Design one side of a folding walking frame: two legs and the rail between them. Distances along a leg are from its tread.

- Feet 412 mm apart, 438 mm fully extended; each leg leans 6° towards the other. Rail axis 611 mm up.
- Lower ends slide in extensions of 25.8 mm bore. An 8 mm spring button in each leg at 76 mm faces the other leg. The extension's floor is at 12 mm.
- Brace: M6 screws, fore and aft, at 253 mm.
- Front leg turns in 25.7 mm bushes that reach from 364 to 552 mm. Fore-and-aft pins of 5.9 mm cross it at 394 mm (tail flush at the rear, flared to 7.8 mm) and 490 mm.
- A 7.9 mm bolt crosses the rail parallel to the front leg, 70 mm behind it; its 10 mm head is countersunk into the top.
- A 118 mm grip is centred 224 mm behind the front foot.

Load: 750 N on the grip. Mass: 450 g or less. Used in rain; 100,000 a year.

The bushes and extensions fix 25.4 mm outside. In 6063-T6 with a 1.4 mm wall, one continuous tube weighs about 390 g; steel with a 1 mm wall would weigh 830 g. Without help from the brace, the rail bends by 750 × 201/438 × 237 = 81,600 N·mm when extended, or 136 MPa on 600 mm³, against 170 MPa.

Both corners have a 64 mm radius. The leg then stays straight to 557 mm, just above the upper bush; a 76 mm radius would start the bend inside it. The rail keeps 168 mm of straight for bolt and grip.

The tube is bent soft and aged, and drilled only then, so that holes near the bends stay round. It is polished and anodised. The legs end at 46 mm, clear of the extension's floor. Countersinks take the bolt's head and the lower pin's tail. The edge of the bolt hole is the weak point, so a sample must be loaded.

CAD program (OpenSCAD, mm):

```openscad
// Side frame.

$fn = 96;

DEPTH = 412;
RAIL_Z = 611;
LEAN = 6;
FRAME_D = 25.4;
FRAME_WALL = 1.4;
FRAME_R = 64;
LEG_END = 46;
BUTTON_AT = 76;
BRACE_AT = 253;
SLOT_AT = 394;
MODE_AT = 490;
BOLT_HOLE = 6.6;
BUTTON_HOLE = 8.5;
PIN_HOLE = 6;
RIVET_HOLE = 6;
RIVET_SINK = 8.2;
PIVOT_BACK = 70;
PIVOT_HOLE = 8;
BOLT_HEAD = 10;

RAIL_AT = (RAIL_Z + PIVOT_BACK * sin(LEAN)) / cos(LEAN);
CORNER_AT = RAIL_Z / cos(LEAN);
BEND_LENGTH = FRAME_R * tan((90 - LEAN) / 2);  // from a corner to the start of its bend
BEND_AT = CORNER_AT - BEND_LENGTH;
RAIL_START = RAIL_Z * tan(LEAN) + BEND_LENGTH;
eps = 0.01;

module front() {
    rotate([-LEAN, 0, 0]) children();
}

module rear() {
    translate([0, DEPTH, 0]) rotate([0, 0, 180]) front() children();
}

module forward() {
    rotate([90, 0, 0]) children();
}

module inward() {
    rotate([-90, 0, 0]) children();
}

// A leg with its bend, upright.
module leg(d, over) {
    translate([0, 0, LEG_END - over])
        cylinder(d = d, h = BEND_AT - LEG_END + over + eps);
    translate([0, FRAME_R, BEND_AT])
        rotate([90, 0, -90])
            rotate_extrude(angle = 90 - LEAN, $fn = 180)
                translate([FRAME_R, 0]) circle(d = d, $fn = 96);
}

// A solid bar along the frame, longer by over at the leg ends.
module bar(d, over = 0) {
    front() leg(d, over);
    rear() leg(d, over);
    translate([0, RAIL_START - eps, RAIL_Z])
        rotate([-90, 0, 0])
            cylinder(d = d, h = DEPTH - 2 * RAIL_START + 2 * eps);
}

// A length of bent tube.
module tube(d, wall) {
    difference() {
        bar(d);
        bar(d - 2 * wall, over = 1);
    }
}

module through_hole(d) {
    cylinder(d = d, h = 1.5 * FRAME_D, center = true);
}

// A drill for a through hole with a 90 degree countersink, d wide at the tube's outside.
module countersink(hole, d) {
    tip = (FRAME_D - d) / 2;
    rotate_extrude()
        polygon([
            [0, -0.75 * FRAME_D],
            [hole / 2, -0.75 * FRAME_D],
            [hole / 2, tip + hole / 2],
            [d, tip + d],
            [0, tip + d]
        ]);
}

module leg_holes() {
    translate([0, 0, BUTTON_AT]) inward()
        cylinder(d = BUTTON_HOLE - 0.2, h = 1.5 * FRAME_D);
    translate([0, 0, BRACE_AT]) forward() through_hole(BOLT_HOLE);
}

module frame() {
    difference() {
        tube(FRAME_D, FRAME_WALL);
        front() leg_holes();
        rear() leg_holes();
        front() {
            translate([0, 0, MODE_AT]) forward() through_hole(PIN_HOLE);
            // the last two holes are countersunk
            translate([0, 0, SLOT_AT]) inward() countersink(RIVET_HOLE, RIVET_SINK);
            translate([0, PIVOT_BACK, RAIL_AT]) countersink(PIVOT_HOLE, BOLT_HEAD);
        }
    }
}

frame();
```
